Three identical gears turn the tool axis's drive round corners in a robot's wrist, so one design must suit three places: 360 a year. Distances are from the point where the axes cross.

The teeth mesh one to one at 90° with 14 teeth of module 3, 8 mm face.

In two places the gear sits on a 15 mm shaft with a collar in front of it at 17.5 mm and a 5 × 5 × 20 key centred at 32 mm. There it is carried by a 25 × 37 × 7 bearing from 31 to 38 mm, and it is inserted through a 48 mm bore.

In the third it slides onto a reducer's 15 mm stub, against a face at 45 mm. A 5 × 5 × 20 key is centred at 29.5 mm, and a circlip sits in front at 17.5 mm.

Peak torque is 25 N m at up to 2,000 rpm, in fluid grease.

Two faces make the gear fit all three places: the front at 17.5 mm, for collar or circlip, and the end of the hub at 45 mm, for the reducer.

Over the tips it measures 45.8 mm, so it passes through the 48 mm bore already mounted on its shaft. Behind the teeth a 29 mm shoulder stops the bearing at 31 mm, and a 25 mm hub carries it. On the reducer that seat is simply unused, which costs less than a second kind of gear.

At 25 N m the teeth carry 25 / 0.018 = 1.4 kN, or about 200 MPa in bending. That calls for case-hardened 16MnCr5. The blank is turned and the teeth are milled one by one.

The 5 mm keyway is broached right through. It leaves 2.7 mm of wall under the bearing, and the key presses on it with about 111 MPa at peak.

CAD program (FreeCAD, mm):

```python
"""Small mitre gear."""

import math
import FreeCAD as App
import Part
from FreeCAD import Vector

LEAD = 0.5  # lead-in chamfer
GRIP = 0.012
KEYWAY = {5: (5, 3, 2.3), 6: (6, 3.5, 2.8), 10: (8, 5, 3.3)}  # DIN 6885 by width: height, depth in shaft, depth in hub
BACKLASH = 0.05
J6_SHAFT = (15, 0, -219, 1434)
SMALL_MITRE = (3, 14, 8)
SMALL_BEARING = (25, 37, 7)
SMALL_BEARING_AT = 31


def polar(r, angle):
    return r * math.cos(math.radians(angle)), r * math.sin(math.radians(angle))


def chamfered(points):
    """Corners (r, z) or (r, z, chamfer) of a closed profile, as plain points."""
    out = []
    for before, p, after in zip(points[-1:] + points[:-1], points, points[1:] + points[:1]):
        if len(p) == 2:
            out.append(p)
            continue
        for q in (before, after):
            share = p[2] / math.dist(p[:2], q[:2])
            out.append((p[0] + (q[0] - p[0]) * share, p[1] + (q[1] - p[1]) * share))
    return out


def turned(points):
    """A profile (r, z) revolved about the Z axis."""
    corners = [Vector(r, 0, z) for r, z in chamfered(points)]
    face = Part.Face(Part.makePolygon(corners + corners[:1]))
    return face.revolve(Vector(0, 0, 0), Vector(0, 0, 1), 360)


SMALL_W = SMALL_BEARING[2]
SMALL_FRONT = 17.5
SMALL_BACK = 25


def keyway(d, width, start, end):
    return Part.makeBox(d / 2 + KEYWAY[width][2], width, end - start, Vector(0, -width / 2, start))


def half_tooth(module, teeth, r):
    """Half the angle, in radians, that an involute tooth of 20 degrees covers at radius r."""
    pitch, alpha = module * teeth / 2, math.radians(20)
    beta = math.acos(min(1, pitch * math.cos(alpha) / r))
    return (math.pi * module / 2 - BACKLASH) / (2 * pitch) + math.tan(alpha) - alpha - math.tan(beta) + beta


SMALL_HUB_D = SMALL_BEARING[0] + GRIP
MITRE_TIP, MITRE_ROOT = 0.9, -1.2  # in modules


def cone_point(mitre, height, share=1):
    """(r, z) at a height above the pitch cone on the outer end of a tooth, drawn toward the apex by share."""
    module, teeth, _ = mitre
    return share * (module * teeth / 2 + height * module / math.sqrt(2)), share * (module * teeth / 2 - height * module / math.sqrt(2))


def toe_share(mitre):
    return 1 - mitre[2] / (mitre[0] * mitre[1] / math.sqrt(2))


def mitre_rim(mitre, back):
    """The blank from its front face round the teeth to its back face."""
    toe, low = toe_share(mitre), MITRE_ROOT - 0.15
    return [cone_point(mitre, low, toe), cone_point(mitre, MITRE_TIP, toe), cone_point(mitre, MITRE_TIP), cone_point(mitre, low), (cone_point(mitre, low)[0], back)]


def mitre_flank(mitre):
    """Points (x, y, z) up one flank of the gap that lies on +x, at the outer end: the involute of the back cone, on the plane that touches it."""
    module, teeth, _ = mitre
    virtual, points = teeth * math.sqrt(2), []
    for height in (MITRE_ROOT, -0.7, -0.3, 0.1, 0.5, MITRE_TIP + 0.2):
        r, z = cone_point(mitre, height)
        angle = math.pi / teeth - half_tooth(module, virtual, module * (virtual / 2 + height)) * math.sqrt(2)
        x, y = polar(r, math.degrees(angle) * (0.86 if height == MITRE_ROOT else 1))
        points.append(tuple(c * (r + z) / (x + z) for c in (x, y, z)))
    return points


def mitre_gear(mitre, profile, key):
    origin, axis = Vector(0, 0, 0), Vector(0, 0, 1)
    pitch_angle = 360 / mitre[1]
    flank = mitre_flank(mitre)
    section = flank + [(x, -y, z) for x, y, z in reversed(flank)]
    section.append(section[0])
    ends = [Part.makePolygon([Vector(*p) * share for p in section]) for share in (toe_share(mitre) - 0.05, 1.05)]
    gap = Part.makeLoft(ends, True, True)
    gaps = [gap.rotated(origin, axis, (k + 0.5) * pitch_angle) for k in range(mitre[1])]
    # the seam of the blank lies in a gap and in the keyway, so that it splits no face
    blank = turned(profile).rotated(origin, axis, pitch_angle / 2)
    return blank.cut(gaps).cut(keyway(*key))


SMALL_STEP = SMALL_BEARING_AT + 2 * SMALL_W
SMALL_RIM = mitre_rim(SMALL_MITRE, SMALL_BACK)
SMALL_HEAD = [(J6_SHAFT[0] / 2, SMALL_FRONT, LEAD), (SMALL_RIM[0][0], SMALL_FRONT), *SMALL_RIM[1:], (14.5, SMALL_BACK), (14.5, SMALL_BEARING_AT), (SMALL_HUB_D / 2, SMALL_BEARING_AT)]
SMALL_MITRE_PROFILE = [*SMALL_HEAD, (SMALL_HUB_D / 2, SMALL_STEP, LEAD), (J6_SHAFT[0] / 2, SMALL_STEP, LEAD)]
SMALL_MITRE_KEY = (J6_SHAFT[0], 5, SMALL_FRONT - 1, SMALL_STEP)

result = mitre_gear(SMALL_MITRE, SMALL_MITRE_PROFILE, SMALL_MITRE_KEY)
Part.show(result)
```
